Job: the lower cross member of a bale grabber's welded frame. Two ears under it carry the grabber's arms.

Requirements, measured from the beam's middle:
- It fits between end plates 1,168 mm apart, which close its ends.
- Front and back plates 80 mm apart are welded along it.
- The ears are 20 mm plates, 182 mm wide, centred 343 mm either side, and lie flat against its underside.
- Each arm's pivot is 177 mm ahead of the beam's axis. There the ear takes up to 6 kN down and 37 kN outward along the beam; the ear's mid-plane is 50 mm below the axis.
- The finished frame is powder coated and oven cured, then lives outdoors. No water may stay inside.
- 600 a year.

The ears twist the beam as well as bend it, which calls for a closed section. I take stock square tube in S355, 80 × 6 mm, which fills the space between the two plates, and saw it square to 1,168 mm.

- Twist: 6 kN × 177 mm / (2 × 74² × 6) = 16 MPa.
- Sideways push: 37 kN × 177 mm over a modulus of about 38.5 cm³ gives 170 MPa. The 50 mm offset adds 48 and direct tension 22.

That is about 240 MPa if the tube did it all, against a yield of 355. The plates welded along both faces bring it down.

Two 10 mm holes in the underside let hot air out in the oven and water out later. They sit 520 mm from the middle, outside the ears, which would otherwise cover them.

CAD program (CadQuery, mm):

```python
"""Bottom beam, drawn on end: its length runs along Z, and its underside faces -Y."""

import cadquery as cq

SKIN_T = 6
VENT_D = 10  # vents and drains of the welded hollows
FRAME_W = 1180
BEAM_W, BEAM_WALL = 80, 6  # a closed bottom beam takes the bale's weight
BOX_R = 1.5  # a square tube's corner radius, in walls
INNER_W = FRAME_W - 2 * SKIN_T
DRAIN_Y = 520
SIDES = (-1, 1)  # near, far


def box_tube(width, wall, length):
    bore = width - 2 * wall
    outer = cq.Workplane("XY").box(width, width, length).edges("|Z").fillet(BOX_R * wall)
    inner = cq.Workplane("XY").box(bore, bore, length).edges("|Z").fillet((BOX_R - 1) * wall)
    return outer.cut(inner)


beam = (
    box_tube(BEAM_W, BEAM_WALL, INNER_W)
    .copyWorkplane(cq.Workplane("XZ", origin=(0, -BEAM_W / 2, 0)))
    .pushPoints([(0, s * DRAIN_Y) for s in SIDES])
    .hole(VENT_D, 2 * BEAM_WALL)
)

result = beam
```
